Inside a drone's release hook, this part carries the load from the winch line down to the jaw, 150 a year. Seen from the front and measured from the middle of the hook's case, 86 by 72 mm, the line's eye splice comes from above, the jaw turns on an M3 shoulder screw 8 mm right and 36 mm down, and its level lip, 60 to 66 mm down, ends 10.5 mm left and must not let a ring of 10 mm bar slide off; a servo's shaft sits 3 mm right and 15 mm down, with M2 screws 22 mm above and 14 mm below it, and its crank, 12 mm long and 5.5 mm wide, turns 240 degrees and must rest, with the jaw shut, pointing right and 28 degrees down. The case halves are screwed together at 37 mm to each side, 30 mm up and down, and the load is 118 N, or 700 N on a snagged line.

One flat plate can hold the eye, the pivot and the crank's stop in fixed relation, so the plastic case carries no load. I cut it by laser from 3.04 mm 7075-T6; only the M4 and M2 threads are drilled and tapped afterwards, and the eye's edges rounded.

The eye stands out above the case. It has 4 mm of metal on each side of its slot, 22.6 mm² together, so 700 N gives 31 MPa. The bare 1.5 mm polyethylene line is spliced straight onto it and would chafe through on square edges, so the eye's edges, inside and out, are rounded to 1 mm and polished. The jaw's pivot lies 8 mm beside the load and so takes more, about 880 N, which on 4 × 3.04 mm is 72 MPa. The plate bears that, but an M3 screw wouldn't: the jaw turns in front of the plate, its middle 1.8 mm from the face, so 880 N bends the screw with 1.6 N m. On an M3 thread's 2.39 mm core that is about 1200 MPa, over the 1080 MPa at which a 12.9 screw yields, and the shoulder's rim is too narrow to help much. So the thread in the plate is M4, which brings it down to about 530 MPa, and I've asked the jaw's designer for an M4 screw, also 12.9, with a 5 mm shoulder, and for a 5.3 mm bore in the jaw.

Below, a prong 4.5 mm wide reaches down to 66 mm, past the end of the jaw's lip. The ring hangs in a 13 mm throat and can't slide off while the jaw is shut.

The window round the servo's shaft leaves the crank free over its 240°. Its edge at the start is the stop, so the shut position is cut into the plate and needs no adjusting. Notches in both sides give the hand a grip.

CAD program (CadQuery, mm):

```python
"""Hook spine. It carries the load from the eye to the jaw's pivot. Drawn flat, y up."""

import math
import cadquery as cq


def sin(degrees):
    return math.sin(math.radians(degrees))


def cos(degrees):
    return math.cos(math.radians(degrees))


def four(a, b):
    return [(a, b), (-a, b), (-a, -b), (a, -b)]


SIDES = (1, -1)
CLEAR = {2: 2.4, 3: 3.4, 4: 4.5, 5: 5.5, 6: 6.6, 8: 8.5}
HOOK_W = 86
HOOK_H = 72
HOOK_NOTCH = 9
HOOK_CHIN = 8
HOOK_T = 3.04
HOOK_SCREWS = four(37, 30)
EYE_TOP = 64
EYE_ROUND = 1  # polished, so that the line doesn't chafe
JAW_AT = (8, -36)
JAW_TIP = -66
JAW_THROAT = 13
PRONG_W = 4.5
HORN_AT = (3, -15)
HORN_R = 12
HORN_W = 5.5
HOOK_SERVO_SCREWS = (-14, 22)
HORN_PAST, HORN_TURN = 8, 240  # shut, the load holds the horn on its stop past dead centre; its turn over the top swings the jaw 66 degrees
HORN_SPAN = (HORN_AT[0] - JAW_AT[0], HORN_AT[1] - JAW_AT[1])
HORN_SHUT = math.degrees(math.atan2(HORN_SPAN[1], HORN_SPAN[0]) - math.asin(HORN_R / math.hypot(*HORN_SPAN))) - 90 - HORN_PAST


def outline(points):
    """A plate through (x, y) or (x, y, radius)."""
    plate = cq.Workplane("XY").polyline([point[:2] for point in points]).close().extrude(HOOK_T)
    for x, y, *radius in points:
        if radius:
            corner = cq.selectors.NearestToPointSelector((x, y, HOOK_T / 2))
            plate = plate.edges(corner).fillet(radius[0])
    return plate


def rounded(width, height, radius):
    return cq.Workplane("XY").rect(width, height).extrude(HOOK_T).edges("|Z").fillet(radius)


def polar(radius, angle):
    return radius * cos(angle), radius * sin(angle)


def hook_block():
    """The hook block seen from the front, with a notch for the hand in each side."""
    return (
        rounded(HOOK_W, HOOK_H, 4)
        .pushPoints([(s * HOOK_W / 2, -3) for s in SIDES])
        .circle(HOOK_NOTCH)
        .cutThruAll()
    )


def horn_window():
    """The room that the horn sweeps; the edge where it starts is its stop."""
    gap = 360 - HORN_TURN - 5
    x, y = polar(HORN_W / 2 / sin(gap / 2), HORN_SHUT - gap / 2)
    ends = [polar(4 * HORN_R, a) for a in (HORN_SHUT, HORN_SHUT - gap)]
    wedge = outline([(x, y, 1), *((x + u, y + v) for u, v in ends)])
    window = cq.Workplane("XY").circle(HORN_R + HORN_W / 2 + 0.6).extrude(HOOK_T).cut(wedge)
    return window.translate((*HORN_AT, 0))


HOOK_SERVO_HOLES = [(HORN_AT[0], HORN_AT[1] + y) for y in HOOK_SERVO_SCREWS]

inner, outer = -JAW_THROAT / 2, -JAW_THROAT / 2 - PRONG_W
chin = -HOOK_H / 2 - HOOK_CHIN

# the eye, down to the top of the case
eye = (
    cq.Workplane("XY")
    .pushPoints([(0, EYE_TOP - 20)])
    .slot2D(40, 15, 90)
    .pushPoints([(0, EYE_TOP - 13)])
    .slot2D(18, 7, 90)
    .extrude(HOOK_T)
    .cut(cq.Workplane("XY").box(HOOK_W, HOOK_H, 4 * HOOK_T))
    .edges("%CIRCLE")
    .fillet(EYE_ROUND)  # runs on along the straight edges
)

prong = outline([
    (15, -30),
    (-15, -30),
    (-15, chin + 2),
    (outer, chin - 2, 3),
    (outer, JAW_TIP, 3),
    (inner, JAW_TIP, 0.8),
    (inner, chin, 2),
    (15, chin, 4),
])

result = (
    hook_block()
    .union(prong)
    .cut(horn_window())
    .cut(rounded(20, 12, 3).translate((0, 20, 0)))
    .union(eye)
    .pushPoints(HOOK_SCREWS)
    .circle(CLEAR[3] / 2)
    .cutThruAll()
    .pushPoints([JAW_AT])
    .circle(4 / 2)  # M4, for the jaw's shoulder screw
    .cutThruAll()
    .pushPoints(HOOK_SERVO_HOLES)
    .circle(2 / 2)
    .cutThruAll()
)
```
